The idler wheel of a rubber track turns on two ball bearings. They need a fixed axle between two plates, which can be shifted along slots to tension the belt.

- The plates stand 109 mm apart; the inner plate's face is the datum.
- An M8 bolt runs through both plates and clamps everything between them with up to 12 kN.
- Bearings: 15 x 32 x 9 mm, from 12.5 to 21.5 mm and from 87.5 to 96.5 mm. Their inner rings are about 20.4 mm outside.
- A loose spacer, 12.5 mm long with a 15.1 mm bore, fills the room between each bearing and its plate.
- The clamp must pass through spacers and inner rings, never through the axle's ends.
- The wheel's hub has a 26 mm bore between the bearings.
- Belt pull: 540 N, shared by both bearings.
- 400 a year.

The bolt's clamp has to run from spacer to inner ring to axle, so the axle needs a shoulder against each ring and ends that stay clear of the plates. It is 108 mm long, 0.5 mm short at each end.

Between the 15 mm seats lies a 66 mm collar of 19 mm. That stays inside the rings' 20.4 mm, so it touches neither seal nor outer ring, and it is the bar's own diameter, which saves a cut. The shoulder's 107 mm² carry 12 kN at 112 MPa; 6061-T6 yields at about 275.

An 8.5 mm bore, drilled from both ends, takes the bolt. Even if the tube alone carried the belt, 270 N × 17 mm on 297 mm³ gives only 15 MPa. Aluminium is therefore enough, and it turns quickly.

The part in FreeCAD (millimetres):

```python
"""Idler axle. Hollow for the through bolt, and short of the plates: the bolt clamps the spacers, the inner rings and its collar."""

import FreeCAD as App
import Part
from FreeCAD import Vector

TRACK_X = 210.5
WHEEL_W = 84
WHEEL_IN = TRACK_X - WHEEL_W / 2
B6002 = (15, 32, 9)
INNER_X = 152
INNER_T = 4
SIDE_X = 265
AXLE_HOLE = 8.5
AXLE_IN = INNER_X + INNER_T
AXLE_L = SIDE_X - AXLE_IN
IDLER_COLLAR = 19
IDLER_SHORT = 0.5
SPACER_L = WHEEL_IN - AXLE_IN


def turned(profile):
    """A solid of revolution about z from its half section (radius, z)."""
    points = [Vector(x, 0, z) for x, z in profile]
    face = Part.Face(Part.makePolygon(points + points[:1]))
    return face.revolve(Vector(0, 0, 0), Vector(0, 0, 1), 360)


r, bore, low, high = B6002[0] / 2, AXLE_HOLE / 2, SPACER_L + B6002[2], AXLE_L - SPACER_L - B6002[2]
start, end = IDLER_SHORT, AXLE_L - IDLER_SHORT

result = turned([(bore, start), (r - 0.5, start), (r, start + 0.5), (r, low), (IDLER_COLLAR / 2, low), (IDLER_COLLAR / 2, high), (r, high), (r, end - 0.5), (r - 0.5, end),
                 (bore, end)])
Part.show(result)
```
